This pawl keeps a hoist's drum from running back, and a finger must be able to release it when there is no load. Sizes are from the drum axis: x forward, z up, y along the axis.

- Ratchet: 16 teeth with radial faces, root radius 39.5, tips 45, y 16 to 24. The held face stands at 135° below the front and pushes with 3.9 kN toward the pivot side.
- Below y 16, a rim of 42.5 mm radius and a band of 43.4 mm.
- Pivot: fixed 9.9 mm shaft at x 3.1, z -70.9. Room along it from a clip at y 3.75 to the frame's cheek at y 25.
- Return spring: 1.6 mm wire, running at y 23.1 to 24.7 below and behind the pivot. Its end hooks in toward -y at x -23, z -43.6.
- Stop: a 10 mm round head at x 19, z -64, y 11 to 13.2.
- Forward of x 22, keep below y 17 free for a passing spring.
- The frame's front edge is at x 27.5 by the pivot's height.

Outdoors; 3,000 a year.

The 3.9 kN lands on a small tooth face, so the pawl is 42CrMo4, investment cast, hardened, ground in the bore and zinc plated. Casting gives the stepped thicknesses without milling.

The nose is flat on the radial tooth face. The thrust line passes 5.6 mm inside the pivot, so load pulls the pawl in. At 3.9 kN a finger, 26 mm ahead of the pivot, would need 840 N to release it, and more with friction on the tooth. A light load is not safe from it: friction aside, a 50 N press can free the pawl against up to about 230 N at the tooth, so the hoist's instructions must allow the trigger only on a slack rope.

The body lies at y 12.5 to 21.5, which leaves the spring wire room behind it. Only within 10 mm of the tooth tip does the nose reach y 24, for 7 mm of contact. Below y 17 the pawl is cut back to 45 mm radius, clear of rim and band.

A long hub, y 4 to 24.75, steadies the pawl against a load near one end. The trigger is thinned to 4.5 mm and ends about 3 mm ahead of the frame. Pressed up 7.5° to the stop, it lifts the nose to 46.5 mm radius, past the tips. A 2 mm hole takes the spring.

CAD program (FreeCAD, mm):

```python
"""Holding pawl."""

import FreeCAD as App
import Part
from FreeCAD import Vector
from math import cos, radians, sin, tan


def polar(radius, angle):
    return radius * cos(radians(angle)), radius * sin(radians(angle))


END_PLAY = 0.25  # at each thrust face; together they take up the castings' scatter
FRAME_IN = 25
TEETH = 16
TIP_R = 45
ROOT_R = 39.5
PITCH = 360 / TEETH
RATCHET_Y = 16, 24
PAWL_BORE = 10
PAWL_BOSS_R = 7
PAWL_Y = RATCHET_Y[0] + 1, RATCHET_Y[1]  # clear of the drum's rim
HOLD_R = 71
HOLD_ANGLE = -87.5
HOLD_AT = polar(HOLD_R, HOLD_ANGLE)
HOLD_NOSE = -6 * PITCH
HOLD_PAWL = [(*polar(ROOT_R + 0.15, HOLD_NOSE), 0.5), (*polar(47, HOLD_NOSE), 1), (-26, -49, 20), (-3, -82.5, 9), (13, -79.5, 15), (30.5, -73, 1.2),
             (30, -69.5, 1.2), (15, -72, 4), (9.5, -61, 7), (-3.5, -61.5, 6), (-19, -43.5, 10)]
HOLD_HUB_R = (9, 7.5)
HOLD_HUB_Y = 4
HOLD_BODY_Y = (12.5, 21.5)
NOSE_L, TRIGGER_X = 10, 22  # the return spring lies behind the body; the trigger is thinner, to clear the passing spring
COIL_LEAD = 6  # degrees over which a coil eases into its pitch
ANCHOR_AT = (19, -64)
ANCHOR_Y = (11, 13.2)
FRAME_WIRE = 1.6
FRAME_WIRE_HOLE = 2
FINGER_L, FINGER_AT, EYE_R = 20, 73, 4  # the return spring is coiled behind the stop's head; its finger is the free leg, and the other leg loops round to the pawl
FRAME_SPRING = [("FEED", FINGER_L), ("BEND", 6 * 360 + 28, EYE_R, FRAME_WIRE + 0.01), ("FEED", 15), ("BEND", 45, 10, 0), ("FEED", 27), ("BEND", 115, 11, 0),
                ("FEED", 20.1), ("TURN", -90), ("BEND", 90, 2 * FRAME_WIRE, 0), ("FEED", 6)]


def outline(y, corners):
    """A closed profile at y, each corner (x, z, radius) rounded."""
    points = [Vector(x, y, z) for x, z, r in corners]
    rounds = []
    for i, corner in enumerate(points):
        r = corners[i][2]
        back = (points[i - 1] - corner).normalize()
        ahead = (points[(i + 1) % len(points)] - corner).normalize()
        half = back.getAngle(ahead) / 2
        start = corner + back * (r / tan(half))
        middle = corner + (back + ahead).normalize() * (r / sin(half) - r)
        end = corner + ahead * (r / tan(half))
        rounds.append((start, middle, end))
    edges = []
    for i, (start, middle, end) in enumerate(rounds):
        edges.append(Part.LineSegment(rounds[i - 1][2], start).toShape())
        edges.append(Part.Arc(start, middle, end).toShape())
    return Part.Face(Part.Wire(edges))


def rod(d, y0, y1, at=(0, 0)):
    """A cylinder along y."""
    return Part.makeCylinder(d / 2, y1 - y0, Vector(at[0], y0, at[1]), Vector(0, 1, 0))


def wire_end(rows, start, heading, toward):
    """The end of a bent wire's centre line, made of lines and tangent arcs; a bend with a pitch is a coil."""
    at = start
    for word, amount, *bend in rows:
        if word == "TURN":
            toward = toward * cos(radians(amount)) + heading.cross(toward) * sin(radians(amount))
        elif word == "FEED":
            at = at + heading * amount
        else:
            (radius, pitch), axis, begin, ahead = bend, heading.cross(toward).normalize(), at, heading
            lead, arcs = (COIL_LEAD, 2 * int(amount // 90 + 1)) if pitch else (0, int(amount // 91) + 1)
            angles = [lead + (amount - 2 * lead) * k / arcs for k in range(arcs + 1)]
            for angle in angles + [amount] if pitch else angles[1:]:
                rise = pitch * amount / 360 * min((angle - lead / 2) / (amount - lead), 1)
                a = radians(angle)
                end = begin + (ahead * sin(a) + toward * (1 - cos(a))) * radius + axis * rise
                chord = (end - at).normalize()
                heading = (chord * (2 * chord.dot(heading)) - heading).normalize()
                at = end
            toward = axis.cross(heading).normalize()
    return at


def way(angle):
    return Vector(cos(radians(angle)), 0, sin(radians(angle)))


FINGER_TIP = Vector(ANCHOR_AT[0], ANCHOR_Y[1] + FRAME_WIRE / 2 + 0.1, ANCHOR_AT[1]) + way(FINGER_AT - 90) * EYE_R + way(FINGER_AT) * FINGER_L
FRAME_SPRING_TIP = wire_end(FRAME_SPRING, FINGER_TIP, way(FINGER_AT) * -1, way(FINGER_AT + 90))

near, far = HOLD_BODY_Y
pawl = outline(near, HOLD_PAWL).extrude(Vector(0, far - near, 0))
pawl = pawl.cut(rod(2 * TIP_R, 0, PAWL_Y[0]))
pawl = pawl.cut(Part.makeBox(20, 20, 20, Vector(TRIGGER_X, PAWL_Y[0] - 20, HOLD_AT[1] - 10)))

nose = outline(far, HOLD_PAWL).extrude(Vector(0, PAWL_Y[1] - far, 0))
nose = nose.common(rod(2 * NOSE_L, far - 1, PAWL_Y[1] + 1, polar(TIP_R, HOLD_NOSE)))
pawl = pawl.fuse(nose)

hub = Part.makeCone(*HOLD_HUB_R, near - HOLD_HUB_Y, Vector(HOLD_AT[0], near, HOLD_AT[1]), Vector(0, -1, 0))
pawl = pawl.fuse(hub)
pawl = pawl.fuse(rod(2 * PAWL_BOSS_R, far, FRAME_IN - END_PLAY, HOLD_AT))

pawl = pawl.cut(rod(PAWL_BORE, 0, 30, HOLD_AT))
pawl = pawl.cut(rod(FRAME_WIRE_HOLE, 0, 30, (FRAME_SPRING_TIP.x, FRAME_SPRING_TIP.z)))

result = pawl.removeSplitter()
Part.show(result)
```
